- Keeps a small motor from sliding backwards out of its gearbox.
- Datum: motor axis, with x = 0 at the motor's rear face and x positive toward the gearbox.
- The rear face has a round boss, 10 mm across and 2 mm long, which must stay free.
- The motor is 15 mm over its flats. The gearbox neck that holds it is 17.4 mm over flats and begins at x 13.5.
- Each neck flat has a central lug, 3.6 mm wide and 1.1 mm high. It ramps up from x 17.6 and ends in a square face at x 20.5.
- Two solder tags, 0.4 mm thick, stand out past one flat at x 1.5 to 3.5, 6.2 mm either side of the centre line.
- The gearbox case rises 0.7 mm above the neck flats from x 25. On the side of the tags a mounting block reaches back to x 23.9, 9.4 mm from the motor axis.
- Load: a 17.5 g motor; allow 2 N for knocks.
- It must go on by hand and come off for repair.
- 10,000 a year.

The load is only 2 N, but the part has to spring over two lugs and come off again. A strip of 0.6 mm PET does that. It is cut flat on a steel-rule die and formed hot into a U, which needs far less tooling than a moulded clip.

Each arm lifts 1.1 mm over about 19 mm of free length. The strain is 3 x 0.6 x 1.1 / (2 x 19²) = 0.3 %, so the arm springs back. A 3.5 x 3.9 mm slot goes over the lug, and its front edge bears on the square face. The strap measures 20.8 mm from the inside of its back to that edge, 0.3 mm more than the distance from the motor's rear face to the square face. At exactly 20.5 mm it would have no play, and a strap formed slightly short wouldn't hook on. The motor can slip back 0.3 mm, which its 4.9 mm long pinion allows. There is 2.8 mm of strip beyond the slot.

The arms are 10 mm wide, which leaves 1 mm to each solder tag. The 10.3 mm hole for the boss would cut a strip of that width in two, so the back widens to a 16.6 mm eye. The bends have a 1.5 mm inside radius.

CAD program (CadQuery, mm):

```python
"""Motor strap. Lies round the brush cap and hooks over both lugs.

x points toward the gearbox, but the motor's rear face is at x = -51.5 here, not at 0. The flats face +z and -z.
"""

import cadquery as cq

CASE_FRONT = -26.5
NECK_HALF = 8.7
LUG_X = -31
LUG_LENGTH = 2.9
LUG_WIDTH = 3.6
MOTOR_LENGTH = 25
CAP_BOSS_D = 10
MOTOR_BACK = CASE_FRONT - MOTOR_LENGTH
STRAP_T, STRAP_WIDTH, STRAP_EYE_D, STRAP_BEND, STRAP_END = 0.6, 10, 16.6, 1.5, -27.9
STRAP_PLAY = 0.3  # between the slot's front edge and the lug's square face, for hooking on
STRAP_SLOT = (LUG_LENGTH + 0.3 + STRAP_PLAY, LUG_WIDTH + 0.3)

half, back = NECK_HALF + STRAP_T, MOTOR_BACK - STRAP_T

inside = (
    cq.Workplane("XY", origin=(MOTOR_BACK, 0, 0))
    .box(2 * MOTOR_LENGTH, 2 * STRAP_WIDTH, 2 * NECK_HALF, centered=(False, True, True))
    .edges("|Y and <X")
    .fillet(STRAP_BEND)
)
eye = (
    cq.Workplane("YZ", origin=(back, 0, 0))
    .circle(STRAP_EYE_D / 2)
    .extrude(STRAP_T)
    .intersect(
        cq.Workplane("YZ", origin=(back, 0, 0))
        .rect(2 * STRAP_EYE_D, 2 * (NECK_HALF - STRAP_BEND))
        .extrude(STRAP_T)
    )
)
boss_hole = cq.Workplane("YZ", origin=(back, 0, 0)).circle(CAP_BOSS_D / 2 + 0.15).extrude(STRAP_T)
slots = cq.Workplane("XY", origin=(LUG_X + STRAP_PLAY - STRAP_SLOT[0] / 2, 0, 0)).box(*STRAP_SLOT, 4 * half)

strap = (
    cq.Workplane("XY", origin=(back, 0, 0))
    .box(STRAP_END - back, STRAP_WIDTH, 2 * half, centered=(False, True, True))
    .edges("|Y and <X")
    .fillet(STRAP_BEND + STRAP_T)
    .cut(inside)
    .union(eye)
    .cut(boss_hole)
    .cut(slots)
)

result = strap
```
